A robot backs onto its dock with up to 170 N, and this part carries the two brass contacts that meet it, 50 mm apart and each 20 mm across with a 4 mm head and an M5 stud, and midway an infrared receiver with a 12 mm barrel. It sits outside a 2 mm steel panel that has 20 mm holes round the studs and two M4 screw holes 92 mm apart, and must keep 29.4 V off that panel. The contacts' faces must stand 14.5 mm out from the panel, air slots begin 59 mm to each side of the middle, and 300 a year are built.

The part is an insulator first, so I make it of acetal, which also mills cleanly and takes a thread. A length of 30 x 12 mm flat, 110 mm long, spans the screws and ends 4 mm short of the air slots. At this number a mould would not pay.

Each contact lies in a seat 20.4 mm across and 1.5 mm deep. From 12 mm of block its 4 mm head then stands out 2.5 mm, and reaches the 14.5 mm asked for. The stud's nut bears on the block's back, inside the panel's larger hole, so no live metal touches steel.

Half of the docking push, 85 N, spreads over about 290 mm² of seat: 0.3 MPa. The receiver has a 12.5 mm hole in the middle. Two M4 threads take screws from inside the panel, so no head stands beside the contacts.

CAD program (build123d, mm):

```python
"""Charge block."""

from build123d import *

BOND = 0.2  # clearance all round a contact's head in its seat
CLEAR = {3: 3.4, 4: 4.5, 5: 5.5, 6: 6.6, 8: 9}  # clearance holes
CHARGE_W = 110
CHARGE_H = 30
CHARGE_T = 12
CHARGE_SCREWS = 92
CONTACT_D = 20
CONTACT_PITCH = 50
CONTACT_SEAT = 1.5
DOCK_HOLE = 12.5
LOW = (Align.CENTER, Align.CENTER, Align.MIN)


def pair(across, along, at=(0, 0)):
    return [(at[0] + i * across / 2, at[1] + i * along / 2) for i in (-1, 1)]


with BuildPart() as block:
    Box(CHARGE_W, CHARGE_H, CHARGE_T, align=LOW)
    with Locations(*[(x, y, CHARGE_T) for x, y in pair(CONTACT_PITCH, 0)]):
        CounterBoreHole(CLEAR[5] / 2, CONTACT_D / 2 + BOND, CONTACT_SEAT)
    with Locations(*pair(CHARGE_SCREWS, 0)):
        Hole(4 / 2)
    Hole(DOCK_HOLE / 2)

result = block.part
```
